- One of two flat sides of a hand latch that keeps a drone's leg down.
- Datum: the latch's pivot; x points outward to the leg, y up.
- Spacers tapped M2.5 join the two sides at (0, 0), the pivot, and at (0, -27.5), the thumb bar. The thumb pushes that bar outward, against a spring that presses it inward with 4 N when shut and 6 N at full swing.
- The latch must hook over a fixed 5 mm pin at (-10.4, 14.6), and catch by itself when the leg swings down.
- A 4 mm peg on the leg, at (15.8, -3.0) with the latch shut, must limit the swing to 16°.
- Pin and peg reach at least 2 mm past the side's inner face.
- Each side takes 31 N from the pin in a hard landing, and must not slip off.
- 12,000 a year, as light as possible.

All the work happens in one plane, so the cheek is routed from 2 mm phenolic laminate, which covers the peg's full reach.

The hook must hold harder when loaded. Its face is undercut by 6°, so the pin's pull draws it further on. It has 0.4 mm of play on the pin, which lets it close fully. A slope on the hook's back rides over the pin, then the spring swings the hook shut, and the latch catches without a hand on it.

As the latch turns 16°, the peg travels 4.5 mm within the cheek. A slot 8.5 mm long and 4.4 mm wide allows exactly that and stops the latch both ways.

The thumb bar lies 27.5 mm from the pivot and the pin 18 mm, so the thumb has the longer lever. The two screw holes are 2.6 mm, a close fit, because they set where the hook stands.

CAD program (CadQuery, mm):

```python
"""Latch cheek. The hook's face is raked, so that the landing load draws it further on; the slope on its back lets it catch by itself."""

import math
import cadquery as cq

M25_CLOSE = 2.6
PLATE_T, PLATE_GAP = 1.5, 22
PLATE_FACE = PLATE_GAP / 2 + PLATE_T
BRIDGE_X = 67.5
SPLAY = 15
LEG_X = 87
PEG_D, PEG_W = 4, -26
LATCH_U = -14.5
LATCH_W = -19
LATCH_SWING = 16
CHEEK_T = 2
THUMB_DROP = 27.5
CHEEK = [(-4.5, 2), (-4.5, -3), (2, -13), (-5.5, -25), (-5.5, -30), (0, -33.5), (20, -26), (21.5, -3), (19, 3), (5, 7)]  # about its pivot
CHEEK_R = 3
HOOK = [(4.2, -2.5), (4.2, 3.3), (2, 7.2), (-2.5, 8), (-8, 3.5), (-8, -4)]  # about the catch pin: across and along the line from the pivot
HOOK_RAKE, HOOK_PLAY, HOOK_THROAT, HOOK_NOSE_R, PEG_PLAY = 6, 0.4, 5.9, 0.5, 0.4  # the face is undercut, runs 3.4 past the pin's centre, and clears it all the way in
CATCH_DROP = 7.5
CATCH_D = 5


def turned(point, angle):
    c, s = math.cos(math.radians(angle)), math.sin(math.radians(angle))
    return (point[0] * c - point[1] * s, point[0] * s + point[1] * c)


LATCH_X, LATCH_Z = (a + b for a, b in zip((LEG_X, -PLATE_FACE), turned((LATCH_U, LATCH_W), SPLAY)))
CATCH = (BRIDGE_X - LATCH_X, -PLATE_FACE - CATCH_DROP - LATCH_Z)  # from the latch's pivot
CATCH_LEAN = math.degrees(math.atan2(-CATCH[0], CATCH[1]))
PEG = turned((-LATCH_U, PEG_W - LATCH_W), SPLAY)


def at_catch(point, angle):
    """A point given about the catch pin, in a frame turned by the angle."""
    x, y = turned(point, angle)
    return (CATCH[0] + x, CATCH[1] + y)


hook = [at_catch(point, CATCH_LEAN) for point in HOOK]
throat = at_catch((HOOK_THROAT / 2, (CATCH_D - HOOK_THROAT) / 2 + HOOK_PLAY), CATCH_LEAN - HOOK_RAKE)
ends = [turned(PEG, -angle) for angle in (0, LATCH_SWING)]
peg_middle = ((ends[0][0] + ends[1][0]) / 2, (ends[0][1] + ends[1][1]) / 2)
peg_angle = math.degrees(math.atan2(ends[1][1] - ends[0][1], ends[1][0] - ends[0][0]))

cheek = (
    cq.Workplane("XY")
    .polyline(CHEEK + hook)
    .close()
    .extrude(CHEEK_T)
    .edges("|Z")
    .filter(lambda e: e.Center().y < CATCH[1] - CATCH_D or e.Center().x < CATCH[0] - CATCH_D / 2)
    .fillet(CHEEK_R)
)

# the hook's throat
cheek = cheek.cut(
    cq.Workplane("XY")
    .center(*throat)
    .slot2D(2 * HOOK_THROAT, HOOK_THROAT, CATCH_LEAN - HOOK_RAKE)
    .extrude(CHEEK_T)
)

# the hook's nose, then the corner below the throat
cheek = (
    cheek.edges("|Z")
    .filter(lambda e: e.Center().x > CATCH[0] and e.Center().y > CATCH[1] + CATCH_D / 2)
    .fillet(HOOK_NOSE_R)
)
cheek = cheek.edges(cq.selectors.NearestToPointSelector((*hook[0], CHEEK_T / 2))).fillet(CHEEK_R / 2)

# the peg's slot
cheek = cheek.cut(
    cq.Workplane("XY")
    .center(*peg_middle)
    .slot2D(math.dist(*ends) + PEG_D, PEG_D + PEG_PLAY, peg_angle)
    .extrude(CHEEK_T)
)

# the pivot and the thumb bar's screw
cheek = cheek.cut(
    cq.Workplane("XY")
    .pushPoints([(0, 0), (0, -THUMB_DROP)])
    .circle(M25_CLOSE / 2)
    .extrude(CHEEK_T)
)

result = cheek
```
